The robot needs grip on smooth floors and table tops from a tyre that children can stretch onto the wheel without glue. Two per robot, 2,000 a year.

Measured from the tyre's inner edge, the wheel's seat is a cone: 63.7 mm across at 0, growing to 64.4 mm at 32.5 mm, where a 67.4 mm flange stops the tyre. The tread should be 70 mm across before fitting. Each tyre carries up to 45 N and must not slip on its seat at the motor's stall torque, 0.08 N m. It should roll evenly, without a bump at each tread block.

Natural rubber grips smooth floors and stretches easily by hand. The tyre is moulded between two halves that part at mid-width, with a loose mandrel through the bore; once the mandrel is out, the thin ring folds inward out of the halves.

The bore is 62.8 mm, so the seat stretches it by about 2% on average. With rubber of 2 MPa stiffness, the 2.1 mm ring presses on the seat with about 17 N in all. At a friction of 0.5 that holds 17 x 0.5 x 0.032 = 0.27 N m, over three times the stall torque.

Twenty-four chevron lugs, 1.5 mm high, stand 9.2 mm apart round the tread. Each sweeps about 7.5 mm and is about 3.6 mm wide at its top, so the next lug touches down before the last has left the floor. Their flanks lean 12° to leave the mould.

The model, in FreeCAD:

```python
"""Tyre. The z axis is the axle and z = 0 is mid-width; the edges, either of which can be the inner one, lie at z = -16.25 and 16.25."""

import math

import FreeCAD as App
import Part
from FreeCAD import Vector

AXLE_Z = 35
TYRE_D, TYRE_W, LUG_H = 2 * AXLE_Z, 32.5, 1.5
LUGS, LUG_W, LUG_SWEEP, LUG_DRAFT = 24, 4, 8, 12
DRUM_D = 64.4
TYRE_BORE = DRUM_D - 1.6  # stretched on; the tread grows by as much when fitted, which is not drawn

base = TYRE_D / 2 - LUG_H
front = [(LUG_SWEEP / 2, -TYRE_W / 2 - 1), (-LUG_SWEEP / 2, 0), (LUG_SWEEP / 2, TYRE_W / 2 + 1)]


def lug_profile(x, half_w):
    """Closed chevron at x, half_w to each side of its middle line along y."""
    points = [Vector(x, y + half_w, z) for y, z in front]
    points += [Vector(x, y - half_w, z) for y, z in front[::-1]]
    return Part.makePolygon(points + points[:1])


def cylinder(radius):
    """Cylinder of the tyre's width, centred on z = 0, with its seam on -x."""
    shape = Part.makeCylinder(radius, TYRE_W, Vector(0, 0, -TYRE_W / 2))
    return shape.rotated(Vector(0, 0, 0), Vector(0, 0, 1), 180)


# The draft is square to the slanting flanks, so it takes a little more along y
height = LUG_H + 1.2
arm = TYRE_W / 2 + 1
draft = height * math.tan(math.radians(LUG_DRAFT)) * math.hypot(LUG_SWEEP, arm) / arm
half_w = LUG_W / 2 + 0.4
lug = Part.makeLoft(
    [lug_profile(base - 1, half_w), lug_profile(base - 1 + height, half_w - draft)], True, True
)
lug = lug.common(cylinder(TYRE_D / 2))

lugs = [lug.rotated(Vector(0, 0, 0), Vector(0, 0, 1), i * 360 / LUGS) for i in range(LUGS)]
tyre = cylinder(base).multiFuse(lugs)
tyre = tyre.cut(cylinder(TYRE_BORE / 2)).removeSplitter()

result = tyre
Part.show(result)
```
